A stirrer in a popcorn kettle turns a bent 6 mm stainless rod just above the pot's floor, in oil at about 210 °C. This part joins the rod to the upright drive shaft. Heights count from the floor: the rod's axis crosses the shaft's axis 3.7 mm up, and the shaft's lower end is 16.4 mm up. From there the shaft is 11.9 mm in diameter over 19 mm, then 12. Before the joint is made final, the part must be able to move 2.5 mm up or down on the shaft, as each pot's floor sits a little differently. It carries 2 N m, and food touches it. The yearly number is 1,200.

The joint must be adjustable once and then permanent and easy to clean, so I weld it: a turned 304 stainless hub that slides on the shaft, is set on a feeler, and is welded round its top. No screw or crevice is left open to the oil.

The hub is 22 mm across and 26 mm long. Its 12 mm bore is 17 mm deep and ends 2.7 mm below the shaft, which allows the 2.5 mm of travel. Raised fully, the hub's top still lies on the shaft's thinner part.

The rod lies in a groove milled across the underside, only 2 mm deep. So 4 mm of the rod stands below the hub, and the hub's face is 4.7 mm above the pot's floor. That keeps the weld along the rod clear of the floor. Between groove and bore, 7 mm of solid metal remains.

The part in CadQuery (millimetres):

```python
"""Blade hub. Slides 2.5 up or down the shaft, to set the blade over the pot's bottom, and is then welded all round.

Its underside lies on z = 0, 4.7 above the pot's floor; the constants that end in _Z count from the tabletop.
"""

import cadquery as cq

T_PLATE = 3
SHELL_Z = 417
SHELL_T = 1
POT_T = 3
ELEMENT_T = 7
SPACER_L = 25
CLAMP_SPRING_H = 0.6
CLAMP_Z = SHELL_Z + SHELL_T + SPACER_L + CLAMP_SPRING_H
POT_Z = CLAMP_Z + T_PLATE + ELEMENT_T
BLADE_D = 6
BLADE_GAP = 0.7
BLADE_Z = POT_Z + POT_T + BLADE_GAP + BLADE_D / 2
HUB_Z, HUB_D, HUB_L, HUB_BORE_L = BLADE_Z + 1, 22, 26, 17  # the weld stays clear of the pot
SHAFT_D = 12

hub = (
    cq.Workplane("XY")
    .circle(HUB_D / 2)
    .extrude(HUB_L)
    .edges("%CIRCLE")
    .chamfer(0.5)
    .faces(">Z")
    .workplane()
    .hole(SHAFT_D, HUB_BORE_L)
)

# the blade's seat
seat = (
    cq.Workplane("YZ")
    .center(0, BLADE_Z - HUB_Z)
    .circle(BLADE_D / 2)
    .extrude(HUB_D, both=True)
)

result = hub.cut(seat)
```
